- Keeps an open drone arm from dropping. Thumb and finger release it from above and below the hub. 1200 a year, outdoors.
- Datum: fold pin axis; x outward, z up.
- Slides along x between cheeks 21.2 apart. A rib on each, z 5 to 9.5, leaves 14.8 between them and ends at x −20.2.
- Travel: 5 inward, to a face at x −43; 0.5 outward, to beaks on the arm at x −15.
- Spring: 5 diameter, z 9, from x −48.5, 22 long when closed; up to 22 N.
- Beneath: a steel plate and shim sloping 4°, top at z 1.7 where x is −15.5; M2.5 screw at x −18.6; a 6.4 slot runs inward from x −21.5.
- Hub plates at z 26 to 28 and −19 to −17, with slots 6.6 wide, x −32 to −20.5.
- Load: 1.9 kN upward at x −17.4. The rising arm must push it back.

The 1.9 kN comes up just in front of the ribs, so the body must be stiff and strong there: 7075-T6, milled, and anodised red so that the grip is easy to see.

The bolt is 20.8 mm wide, with a groove along each side for the rib. What lies below the grooves, at least 3.3 mm thick, presses up on the ribs and carries the load. Clearance is 0.2 mm at each side and 0.1 mm over the rib.

The underside slopes 4° to match the plate. The nose is upright at x −15.5, so a rising arm pushes it straight back, and it stands 0.5 mm short of the beaks. A narrow boss ends at x −38, which leaves exactly 5 mm of travel, and holds the spring in a pocket 11.5 mm deep.

A stem 6 mm wide passes both hub plates, 4 mm thick in their slots. It ends in two curved horns that stand 11 mm clear of the plates, one for the thumb and one for the finger.

The model, in FreeCAD:

```python
"""Latch."""

import math
import FreeCAD as App
import Part
from FreeCAD import Vector


def sin(degrees):
    return math.sin(math.radians(degrees))


def cos(degrees):
    return math.cos(math.radians(degrees))


def tan(degrees):
    return math.tan(math.radians(degrees))


M25 = 2.5
M25_THREAD = 7
FINE_R = 1.6
PLATE = 2
HUB_GAP = 43
PIVOT_UP = 17
BRACKET_TOP = HUB_GAP - PIVOT_UP
CHEEK_GAP = 21.2
RIB_GAP = 14.8
RIB_BOTTOM = 5
RIB_TOP = 9.5
BRIDGE_FRONT = -43
LATCH_TRAVEL = 5
HORN_X, HORN_T, HORN_W, HORN_R, HORN_ANGLE, HORN_START = -23.5, 4, 6, 12, 55, 22.5
STEM_FROM, STEM_TO = -27.5, HORN_X + HORN_T / 2
NOSE_X, BOLT_BACK, BOLT_TOP = -15.5, -35, 13  # the arm pushes the upright nose back as it rises
BOLT_PLAY, RIB_PLAY = 0.2, 0.1  # beside the bolt, and over each rib; the ribs get a dry PTFE film
BOLT_W, BOLT_CORE = CHEEK_GAP - 2 * BOLT_PLAY, RIB_GAP - 2 * BOLT_PLAY
BOSS_W, BOSS_BACK = 7.6, BRIDGE_FRONT + LATCH_TRAVEL  # seat of the spring
CATCH_T = 1.5
CATCH_SCREW_X = -18.6
LOCK_RAMP = 4
SHIM_T = 0.2  # chosen from 0.1 to 0.5, in steps of 0.02, so that the ramp is tight with 0.2 to 0.5 of the outward travel left
BOLT_BOTTOM = CATCH_T + SHIM_T
SPRING_Z = 9
SPRING_TO = -26.5
SPRING_POCKET = 5.5
BOTH = (1, -1)


def turned(x, y, angle):
    return x * cos(angle) - y * sin(angle), x * sin(angle) + y * cos(angle)


def outline(corners):
    """A face through corners (x, z) or (x, z, radius)."""
    points = [Vector(c[0], 0, c[1]) for c in corners]
    bends = []
    for i, corner in enumerate(corners):
        p = points[i]
        if len(corner) == 2:
            bends.append([p])
            continue
        radius = corner[2]
        u = (points[i - 1] - p).normalize()
        v = (points[(i + 1) % len(points)] - p).normalize()
        half = u.getAngle(v) / 2
        start = p + u * (radius / math.tan(half))
        middle = p + (u + v).normalize() * (radius / math.sin(half) - radius)
        end = p + v * (radius / math.tan(half))
        bends.append([start, middle, end])
    edges = []
    for i, bend in enumerate(bends):
        edges.append(Part.LineSegment(bends[i - 1][-1], bend[0]).toShape())
        if len(bend) == 3:
            edges.append(Part.Arc(*bend).toShape())
    return Part.Face(Part.Wire(edges))


def slab(face, width):
    """Extrudes a face on the XZ plane by half the width to each side."""
    return face.translated(Vector(0, -width / 2, 0)).extrude(Vector(0, width, 0))


def on_ramp(x):
    """A point of the bolt's sloping underside."""
    return x, BOLT_BOTTOM + (x - NOSE_X) * tan(LOCK_RAMP)


def bolt_outline(back):
    return outline([(*on_ramp(back), 1), (NOSE_X, BOLT_BOTTOM), (NOSE_X, BOLT_TOP), (back, BOLT_TOP, 1)])


def horn_outline(root, s):
    """A bent horn with a round tip, from the stem's end at height root."""
    def at(r, along, angle):
        x, z = turned(r, along, angle)
        return Vector(HORN_X - HORN_R + x, 0, root + s * z)

    inner, outer = HORN_R - HORN_T / 2, HORN_R + HORN_T / 2
    edges = [
        Part.Arc(at(outer, 0, 0), at(outer, 0, HORN_ANGLE / 2), at(outer, 0, HORN_ANGLE)).toShape(),
        Part.Arc(at(outer, 0, HORN_ANGLE), at(HORN_R, HORN_T / 2, HORN_ANGLE), at(inner, 0, HORN_ANGLE)).toShape(),
        Part.Arc(at(inner, 0, HORN_ANGLE), at(inner, 0, HORN_ANGLE / 2), at(inner, 0, 0)).toShape(),
        Part.LineSegment(at(inner, 0, 0), at(outer, 0, 0)).toShape(),
    ]
    return Part.Face(Part.Wire(edges))


def make_horns():
    """The stem through both hub plates, with a horn for the thumb above and one for the finger below."""
    top, bottom = (BRACKET_TOP - HUB_GAP / 2 + s * HORN_START for s in BOTH)
    neck = HORN_X - HORN_T / 2
    stem = outline([on_ramp(BOLT_BACK + 2), (*on_ramp(STEM_FROM), FINE_R), (STEM_FROM, bottom + 4 * PLATE), (neck, bottom + PLATE), (neck, bottom), (STEM_TO, bottom),
                    (STEM_TO, BOLT_TOP), (NOSE_X, BOLT_TOP), (STEM_TO, top - PLATE), (STEM_TO, top), (neck, top), (neck, top - PLATE), (STEM_FROM, top - 4 * PLATE),
                    (STEM_FROM, BOLT_TOP, FINE_R), (BOLT_BACK + 2, BOLT_TOP)])
    horns = slab(stem, HORN_W).multiFuse([slab(horn_outline(root, s), HORN_W) for s, root in zip(BOTH, (top, bottom))])
    x, z = on_ramp(STEM_TO)
    dx, dz = turned(0, -FINE_R, LOCK_RAMP)
    relief = Part.makeCylinder(FINE_R, 2 * HORN_W, Vector(x + dx, -HORN_W, z + dz), Vector(0, 1, 0))
    return horns.removeSplitter().cut(relief)  # relief for the catch plate's edge


latch = make_horns()
for shape, width in ((bolt_outline(BOSS_BACK), BOSS_W), (bolt_outline(BOLT_BACK), BOLT_W)):
    latch = latch.fuse(slab(shape, width)).removeSplitter()

groove_w = BOLT_W - BOLT_CORE
for s in BOTH:
    latch = latch.cut(Part.makeBox(-4 * BOLT_BACK, groove_w, RIB_TOP + RIB_PLAY - RIB_BOTTOM,
                                   Vector(2 * BOLT_BACK, s * BOLT_W / 2 - groove_w / 2, RIB_BOTTOM)))

latch = latch.cut(Part.makeCylinder(SPRING_POCKET / 2, SPRING_TO - BOSS_BACK, Vector(BOSS_BACK, 0, SPRING_Z), Vector(1, 0, 0)))

# Tilts the hole for the plate's screw square to the bolt's underside.
screw_hole = Part.makeCylinder(M25 / 2, M25_THREAD, Vector(CATCH_SCREW_X, 0, BOLT_BOTTOM))
screw_hole.rotate(Vector(NOSE_X, 0, BOLT_BOTTOM), Vector(0, 1, 0), -LOCK_RAMP)
latch = latch.cut(screw_hole)

result = latch.removeSplitter()
Part.show(result)
```
